- Job: the fixed foot of a vibratory finishing bowl. It encloses the belts and the lower eccentric weight.
- Datum: centre line and floor; bearings run from the door toward the motor at 90°.
- On top, 508 mm up, a plate carries springs at 317.5 mm radius: 850 kg charged, and 6 kN sideways during run-down.
- Inside, the belt tensioner reaches 253 mm from the centre. A floor disc closes the bottom.
- A spanner must reach the weight's clamp bolts, 388 to 401 mm up. The door spans -39° to 39.3°, from 41 to 397 mm up.
- Belts and idler leave at 90°, above a shelf 247.4 mm wide with its underside at 408.65 mm.
- Screws: M8 knob at 45.5°, 209 mm up; four M8 for the belt guard at 23.7° and 156.3°, 458 and 484 mm up; four M5 cable clips; M16 gland; M20 lock release.
- Soapy splashes. 40 a year.

The brief asks for a stiff stand that is also an enclosure, so one rolled shell does both. It is laser-cut from 9.53 mm S235 plate with its openings, whose cut-outs stay held by tabs so that the wall rolls round beside them. It is then rolled, drawn tight round the floor disc and butt-welded at the back; the cut-outs come out, and it is drilled, tapped and painted.

At 571.5 mm outside, the wall clears the tensioner by 23 mm and stands only 32 mm inside the springs' circle, so the springs bend the top plate little.

The doorway takes 80° of the wall, from 38 to 400 mm up, and brings a spanner to the weight's bolts. The 108 mm band above it bridges the doorway and holds two of the guard's screws. The belts' notch is open at the top and 250.8 mm wide at its narrowest, so the shelf drops in. It parts the wall's upper rim, and the top plate, welded on, closes the ring there.

Strength doesn't set the thickness: 8.3 kN on the 13,100 mm² left beside the doorway is 0.6 MPa. The 6 kN sideways acts at the springs' middle, 540 mm above the doorway's sill, and its 3.2 kNm on a section modulus of 1.16 million mm³ adds 2.8 MPa. S235 yields at 235 MPa. Threads set the thickness. An M8 screw gets 1.2 diameters of thread without a nut or boss.

The part in CadQuery (millimetres):

```python
"""Base drum."""

import math
import cadquery as cq

PLATE_1_4 = 6.35
PLATE_3_8 = 9.53
ENAMEL = 0.1  # room for the paint under what lies on a painted face
BASE_R, BASE_T, BASE_H = 285.75, PLATE_3_8, 508
BASE_IN, BASE_OUT = BASE_R - BASE_T, BASE_R + ENAMEL
MOTOR_AZ = 90
SHELF_T = PLATE_1_4
SHELF_TOP = 415
SHELF_Z = SHELF_TOP - SHELF_T
NOTCH_HALF, NOTCH_Z = 27, SHELF_Z  # way for the belts and their tensioner
DOOR_HALF = 40
DOOR_Z0 = 38
DOOR_Z1 = 400
PULL_Z = 209
KNOB_AZ = 45.5
RELEASE_AZ = 128
RELEASE_Z = 215
RELEASE_THREAD = (20, 1.5)
GUARD_NOSE_X, GUARD_NOSE_R = 483, 92
GUARD_LEAN = math.degrees(math.asin((BASE_OUT - GUARD_NOSE_R) / GUARD_NOSE_X))
GUARD_SEAT_AZ = (GUARD_LEAN, 180 - GUARD_LEAN)
GUARD_SCREW_Z = (458, 484)
CABLE_D = 6.2
CABLE_GLAND = (16, 19, 23, CABLE_D + 0.1)
DRUM_ENTRY_AZ = 116
CABLE_Z = 95
CLIP_SCREW_X = 11.5
LEAD_CLIP_AZ = (135, 160)
LEAD_CLIP_Z = 170
LEAD_CLIP_SCREW_X = 14.5
CABLE_CLIP_AZ = (67, 92)


def polar(az, r, z=0.0):
    return (r * math.sin(math.radians(az)), -r * math.cos(math.radians(az)), z)


def radial(az, r, z):
    """A place on an upright cylinder: z points outward, y upward."""
    return cq.Plane(origin=polar(az, r, z), xDir=polar(az + 90, 1), normal=polar(az, 1))


GUARD_SCREWS = [(az, z) for az in GUARD_SEAT_AZ for z in GUARD_SCREW_Z]
CABLE_CLIP_SCREWS = [(az, CABLE_Z + CLIP_SCREW_X) for az in CABLE_CLIP_AZ]
LEAD_CLIP_SCREWS = [(az, LEAD_CLIP_Z + LEAD_CLIP_SCREW_X) for az in LEAD_CLIP_AZ]


def sector(r0, r1, az0, az1, z=0.0):
    """Part of a ring, between two bearings."""
    inner, outer = ([polar(az, r)[:2] for az in (az0, (az0 + az1) / 2, az1)] for r in (r0, r1))
    return (
        cq.Workplane("XY", origin=(0, 0, z))
        .moveTo(*outer[0])
        .threePointArc(outer[1], outer[2])
        .lineTo(*inner[2])
        .threePointArc(inner[1], inner[0])
        .close()
    )


def drill(az, z, diameter):
    """A cutter through the wall, square to it."""
    return cq.Workplane(radial(az, BASE_R, z)).circle(diameter / 2).extrude(1.5 * BASE_T, both=True)


drum = (
    cq.Workplane("XY")
    .circle(BASE_R)
    .circle(BASE_IN)
    .extrude(BASE_H)
    .cut(sector(BASE_IN - 5, BASE_R + 5, -DOOR_HALF, DOOR_HALF, DOOR_Z0).extrude(DOOR_Z1 - DOOR_Z0))
    .cut(sector(BASE_IN - 5, BASE_R + 5, MOTOR_AZ - NOTCH_HALF, MOTOR_AZ + NOTCH_HALF, NOTCH_Z).extrude(BASE_H))
)
for az, z in [(KNOB_AZ, PULL_Z), *GUARD_SCREWS]:
    drum = drum.cut(drill(az, z, 8))
for az, z in CABLE_CLIP_SCREWS + LEAD_CLIP_SCREWS:
    drum = drum.cut(drill(az, z, 5))
drum = drum.cut(drill(DRUM_ENTRY_AZ, CABLE_Z, CABLE_GLAND[0]))
drum = drum.cut(drill(RELEASE_AZ, RELEASE_Z, RELEASE_THREAD[0]))

result = drum
```
